Clippings leave a mower deck through an opening in its curved rear skirt. Something must let them out and still knock down stones thrown by the blade. Measure round the skirt from its middle, and down from its top edge.
- Skirt: 390 mm outer radius, 56 mm deep.
- Opening: 250 mm either side of the middle, from 22 mm down to the skirt's lower edge.
- Fixing: M6 bolts at 50, 150 and 250 mm either side, 12 mm down, through the skirt.
- Hang no more than 5 mm below the skirt, so that it stays off the ground at the lowest cut.
- Wet grass, grit, sun and constant flapping.
- 300 a year.

A rigid guard would hold back the grass with the stones, so I use natural rubber sheet, 5 mm thick. It bends for clippings and springs back. Sun and ozone crack plain natural rubber, so the sheet is a black grade, filled with carbon black and protected by an antiozonant. It is laser cut flat and takes the skirt's curve when bolted on, so it needs no mould.

The piece is 540 mm long and covers the opening by 20 mm at each end. Its 56 mm depth ends level with the skirt.

Nine slits, 2 mm wide and 50 mm apart, divide it into eight fingers of 48 mm with a wider piece at each end. A clump then lifts only the fingers in front of it, and the others stay shut. The slits start 22 mm down, level with the top of the opening. The strip above stays whole and carries the six 6.6 mm bolt holes. If the slits ended in square corners, constant flapping would start tears there, up into that strip. So the upper end of each slit is a full round of 1 mm radius, with its top 22 mm down.

The model, in OpenSCAD:

```openscad
// Discharge flap. Its fingers give way to the clippings and knock stones down; it is drawn as it lies round the rear skirt.

$fn = 96;

CLEAR_6 = 6.6;  // clearance hole for M6

DECK_REAR = [495, 390];
SKIRT_H = 56;
DISCHARGE_HEAD = 22;
FLAP_L = 540;
FLAP_T = 5;
FLAP_SLIT = 2;
FLAP_PITCH = 100;
FLAP_BOLTS = 6;
FLAP_BOLT_DROP = 12;

radius = DECK_REAR[1];
slits = 2 * FLAP_BOLTS - 3;
half = FLAP_L / 2 / radius * 180 / PI;

// A rolled sheet between two angles, hanging down from z = 0.
module arc_strip(outer, gauge, height, start, end) {
    rotate([0, 0, start])
        rotate_extrude(angle = end - start, $fn = 720)
            translate([outer - gauge, -height])
                square([gauge, height]);
}

// On the rear skirt's outer face, so far round from its middle; z points outward and x down.
module on_rear_skirt(along, drop) {
    rotate([0, 0, along / DECK_REAR[1] * 180 / PI])
        translate([DECK_REAR[1], 0, -drop])
            rotate([0, 90, 0])
                children();
}

// A slot with round ends, from the origin along x.
module slot(length, width) {
    hull()
        for (x = [width / 2, length - width / 2])
            translate([x, 0])
                circle(d = width);
}

// Black natural rubber sheet, filled with carbon black and protected by an antiozonant
module flap() {
    difference() {
        arc_strip(radius + FLAP_T, FLAP_T, SKIRT_H, -half, half);

        for (k = [0 : FLAP_BOLTS - 1])
            on_rear_skirt((k - (FLAP_BOLTS - 1) / 2) * FLAP_PITCH, FLAP_BOLT_DROP)
                cylinder(d = CLEAR_6, h = 4 * FLAP_T, center = true);

        for (k = [0 : slits - 1])
            on_rear_skirt((k - (slits - 1) / 2) * FLAP_PITCH / 2, DISCHARGE_HEAD)
                linear_extrude(height = 4 * FLAP_T, center = true)
                    slot(SKIRT_H, FLAP_SLIT);  // round at the top, so that no tear starts there; it runs out below
    }
}

flap();
```
